The two blades of a folding propeller turn on posts, and at full speed each pulls outward with 780 N. This part closes the hub from above and ties the free ends of the posts together, so that they don't bend outward alone.

- Posts: 6 mm across, tapped M3, 22 mm either side of the shaft. Their tops and that of a 16 mm central boss are level.
- Two M3 screws with 5.5 mm heads lie below, 11.5 mm either side of the shaft. They hold the hub to the motor and must come out with this part in place.
- A spring washer, 12 mm across, presses up with 20 N round each post.
- It spins at up to 8,900 rpm and must not upset the balance.
- 16,000 a year, eight to a drone.

A flat plate does the whole job, and at 16,000 a year it can be pierced and blanked in one die. That also makes every piece alike, which the balance needs. I use 6061-T6, 2.5 mm thick.

The outline is a 12 mm wide bar with round ends, 56 mm long, so it covers the spring washers, save where the outer end of each slot bares up to 1 mm of a washer's rim; the rest of the washer still bears on the plate. A 20 mm lobe in the middle rests on the boss. Two 3.2 mm holes take the post screws.

Slots 6 mm wide and 11 mm long let the 5.5 mm screw heads pass. They leave a 3 mm strip on each side, more than the sheet's thickness, so the punches don't tear it. If a post shares its load evenly between hub and cap, the cap carries 390 N: 390 / (2 x 3 x 2.5) = 26 MPa, about a tenth of yield. The shape is symmetrical about the shaft.

The model, in CadQuery:

```python
"""Blade cap."""

import cadquery as cq

BLADE_R, YOKE_SCREW_R = 22, 11.5
YOKE_W = 12
YOKE_LOBE = 20
CAP_T = 2.5


def yoke_blank(thickness):
    lobe = cq.Workplane("XY").circle(YOKE_LOBE / 2).extrude(thickness)
    return (
        cq.Workplane("XY")
        .slot2D(2 * BLADE_R + YOKE_W, YOKE_W)
        .extrude(thickness)
        .union(lobe)
        .edges("|Z")
        .filter(lambda e: abs(e.Center().x) < YOKE_LOBE / 2)
        .fillet(3.5)
    )


cap = (
    yoke_blank(CAP_T)
    .faces(">Z")
    .workplane(origin=(0, 0, 0))
    .pushPoints([(-YOKE_SCREW_R, 0), (YOKE_SCREW_R, 0)])
    .slot2D(11, 6)
    .cutThruAll()
    .faces(">Z")
    .workplane(origin=(0, 0, 0))
    .pushPoints([(-BLADE_R, 0), (BLADE_R, 0)])
    .hole(2 * 1.6)
)

result = cap
```
